Design the pinion that drives a servo's output wheel, turning freely at up to 275 rpm in grease on a fixed, hardened 2.5 mm pin. Measured down from the thrust face above it, a second thrust face lies at 7.4 mm, the output wheel's teeth (43, module 0.4, 20°, shift -0.55, 11.2 mm away) reach from 2.85 to 7.25, and a 2.4 mm wide driving wheel, 15.54 mm across, must be carried between 0.15 and 2.55. At a stall that wheel brings in 1.1 N·m and the two meshes together push the pinion against its pin with 550 N; the shop cannot grind a bore under 3 mm, and 10,000 pinions are needed a year.

At 11.2 mm and module 0.4 the mate leaves 13 teeth for this gear. Unshifted, they would be undercut and the rim would be thin. A shift of +0.55 puts the root circle at 4.64 mm, which leaves 1.06 mm of steel round the 2.52 mm bore. The tips are turned down to 6.32 mm so that they don't become too narrow.

The part is 16MnCr5, turned, hobbed right through and case-hardened. The same teeth also carry the driving wheel: over the top 2.5 mm they are turned down to 5.5 mm and act as a spline, so the torque doesn't rely on a press fit. That length is 0.1 more than the wheel's width, so only the pinion's ground end touches the thrust face.

The length of 7.3 mm leaves 0.1 of end play. Pressure on the pin is 550 / (2.5 x 7.3) = 30 MPa. The bore is reamed, and gauged after hardening.

The part in CadQuery (millimetres):

```python
"""Third pinion. Origin in its upper end, 0.05 below the upper thrust face at mid play; z points down."""

import math
import cadquery as cq

PRESSURE_ANGLE, BACKLASH = 20, 0.05  # the backlash is a share of the module, off each gear's teeth


class Gear:
    def __init__(self, module, teeth, shift, width, topping=0, backlash=BACKLASH):
        self.module, self.teeth, self.shift = module, teeth, shift
        self.width, self.topping, self.backlash = width, topping, backlash


THIRD_WHEEL = Gear(0.3, 51, -0.6, 2.4)
THIRD_PINION = Gear(0.4, 13, 0.55, 7.3, 0.15)
COARSE_STUB_D = 5.5
STUB_PROUD = 0.1  # only the pinion's ground end bears on the upper thrust face
CENTRE_PIN_D = 2.5
GEAR_PLAY = 0.02


def tip_d(gear):
    return gear.module * (gear.teeth + 2 + 2 * gear.shift - 2 * gear.topping)


def root_d(gear):
    return gear.module * (gear.teeth - 2.5 + 2 * gear.shift)


def flank(gear, outside_d):
    """Three points (radius, angle from the tooth's middle) of the involute, from its foot to the tip."""
    pressure = math.radians(PRESSURE_ANGLE)
    base_r = gear.module * gear.teeth / 2 * math.cos(pressure)
    half = (math.pi / 2 + 2 * gear.shift * math.tan(pressure) - gear.backlash) / gear.teeth + math.tan(pressure) - pressure
    foot_r = max(base_r, root_d(gear) / 2)
    radii = (foot_r, (foot_r + outside_d / 2) / 2, outside_d / 2)
    return [(r, half - math.tan(math.acos(base_r / r)) + math.acos(base_r / r)) for r in radii]


def teeth(gear, outside_d=None):
    """The outline of a spur gear with a tooth on +x, cut down to outside_d if that is given."""
    outside_d, root_r, pitch = outside_d or tip_d(gear), root_d(gear) / 2, 2 * math.pi / gear.teeth
    (foot_r, foot_a), (mid_r, mid_a), (tip_r, tip_a) = flank(gear, outside_d)
    at = lambda r, a: (r * math.cos(a), r * math.sin(a))
    outline = cq.Workplane("XY").moveTo(*at(root_r, -foot_a))
    for k in range(gear.teeth):
        middle = k * pitch
        if foot_r > root_r:
            outline = outline.lineTo(*at(foot_r, middle - foot_a))
        outline = (
            outline.threePointArc(at(mid_r, middle - mid_a), at(tip_r, middle - tip_a))
            .threePointArc(at(tip_r, middle), at(tip_r, middle + tip_a))
            .threePointArc(at(mid_r, middle + mid_a), at(foot_r, middle + foot_a))
        )
        if foot_r > root_r:
            outline = outline.lineTo(*at(root_r, middle + foot_a))
        outline = outline.threePointArc(at(root_r, middle + pitch / 2), at(root_r, middle + pitch - foot_a))
    return outline.close()


gear = THIRD_PINION
stub_d = COARSE_STUB_D
hub_l = THIRD_WHEEL.width
pin_d = CENTRE_PIN_D

around_stub = cq.Workplane("XY").circle(tip_d(gear)).circle(stub_d / 2).extrude(hub_l + STUB_PROUD)
bore = cq.Workplane("XY").circle((pin_d + GEAR_PLAY) / 2).extrude(gear.width)

result = teeth(gear).extrude(gear.width).cut(around_stub).cut(bore)
```
